- Carries the cruise motor on the nose of a foam aircraft and lets cooling air in. 500 a year.
- Motor: 64 across, four M3 on a 25 circle; 40 N forward pull, 1.1 N m peak torque.
- Fuselage nose: ring 82 outside, 62 bore, with a slot 4.2 wide and 2.7 deep at the top of the bore. The bore is free for 14 behind the ring's face.
- The motor's 6 mm shaft carries a magnet that ends 3.5 behind the motor's face.
- A sensor board, 28 x 10, must face the magnet, its front 6 behind the motor's face. It has screw holes 22 apart, for 2.2 mm tapping screws.
- Three motor leads, 4.2 thick and 5.5 apart, pass 22 below the axis.
- The sensor parks a two-bladed propeller level. Its angle to the fuselage must always be the same, or half a turn from it.

A pulling motor tries to draw its mount out of the nose, so the joint needs glue area in shear. A spigot 14 mm deep in the 62 mm bore gives about 2,200 mm² after its air slots: 40 N makes 0.02 MPa, and the torque about as much.

I injection-mould it in glass-filled nylon, since spigot, key and sensor posts then come in one shot. The face is 2.5 mm thick, with a rim that sits on the fuselage's ring. Four windows of 9 x 19 mm leave spokes that carry the hub with the motor's screws; the lower window passes the three leads, which span 15 mm. Twelve small holes outside the spigot feed air through its slots.

The 4 mm key fits the nose one way only, which fixes the sensor's angle but for half a turn: the board fits its posts either way round, and the two blades park level in both. Two posts hold the board 6 mm behind the motor face, and a 12 mm centre hole clears the magnet.

CAD program (CadQuery, mm):

```python
"""Nose mount. Spoked firewall; its face is z = 0, rim and spigot point aft. y points down, so the key, at -y, is on top."""

import math
import cadquery as cq

DRAFT = 0.6  # of deep walls in injection mouldings
NOSE_D = 82
NOSE_BORE = 62
PILOT_D = 1.7
BOSS_D = 5
M3_CLEAR = 3.4
MOTOR_PCD = 25
NOSE_MOUNT_H, NOSE_MOUNT_T, NOSE_SPIGOT = 6, 2.5, 14
NOSE_KEY, NOSE_SLOT_W = (4, 2.5), 10  # on the spigot; the slots pass the air from the ring of holes
SENSOR_PITCH = 22
SENSOR_Z = 6


def drafted(x, y, z):
    """A block that narrows upward by the draft."""
    foot = cq.Workplane("XY", origin=(sum(x) / 2, sum(y) / 2, z[0])).rect(x[1] - x[0], y[1] - y[0])
    return foot.extrude(z[1] - z[0], taper=DRAFT)


def about(middle, size):
    return middle - size / 2, middle + size / 2


def motor_screws():
    return [(MOTOR_PCD / 2 * math.cos(a), MOTOR_PCD / 2 * math.sin(a)) for a in map(math.radians, range(45, 360, 90))]


rim, spigot, t = NOSE_D / 2, NOSE_BORE / 2, NOSE_MOUNT_T
mount = (
    cq.Workplane("XZ")
    .polyline([(6, 0), (rim - 1, 0), (rim, NOSE_MOUNT_H - 2), (rim, NOSE_MOUNT_H), (rim - t, NOSE_MOUNT_H), (rim - t - 0.2, t), (spigot + 0.1, t),
               (spigot - 0.2, NOSE_MOUNT_H + NOSE_SPIGOT), (spigot - t + 0.4, NOSE_MOUNT_H + NOSE_SPIGOT), (spigot - t, t), (6, t)])
    .close()
    .revolve(360, (0, 0, 0), (0, 1, 0))
    .edges("%CIRCLE")
    .filter(lambda e: abs(e.Center().z - t) < 1e-4 and e.radius() > spigot - 2 * t)
    .fillet(0.7)
)

vents = cq.Workplane("XY").polarArray(22, 0, 360, 4).rect(9, 19).extrude(NOSE_MOUNT_T).edges("|Z").fillet(4)
air_holes = cq.Workplane("XY").polarArray(35, 15, 360, 12).circle(1.5).extrude(NOSE_MOUNT_T)
screw_holes = cq.Workplane("XY").pushPoints(motor_screws()).circle(M3_CLEAR / 2).extrude(NOSE_MOUNT_T)
mount = mount.cut(vents).cut(air_holes).cut(screw_holes)

slots = (
    cq.Workplane("XY", origin=(0, 0, t + 0.8))
    .polarArray(spigot - t / 2, 45, 360, 4)
    .rect(3 * t, NOSE_SLOT_W)
    .extrude(NOSE_MOUNT_H + NOSE_SPIGOT, taper=-DRAFT)
)
mount = mount.cut(slots)
mount = mount.union(drafted(about(0, NOSE_KEY[0]), (-spigot - NOSE_KEY[1], 1 - spigot), (t, NOSE_MOUNT_H + NOSE_SPIGOT - 2)))

sensor = cq.Workplane("XY").pushPoints([(x, 0) for x in about(0, SENSOR_PITCH)])
mount = mount.union(sensor.circle(BOSS_D / 2).extrude(SENSOR_Z))
mount = mount.cut(sensor.circle(PILOT_D / 2).extrude(SENSOR_Z, combine=False))

result = mount
```
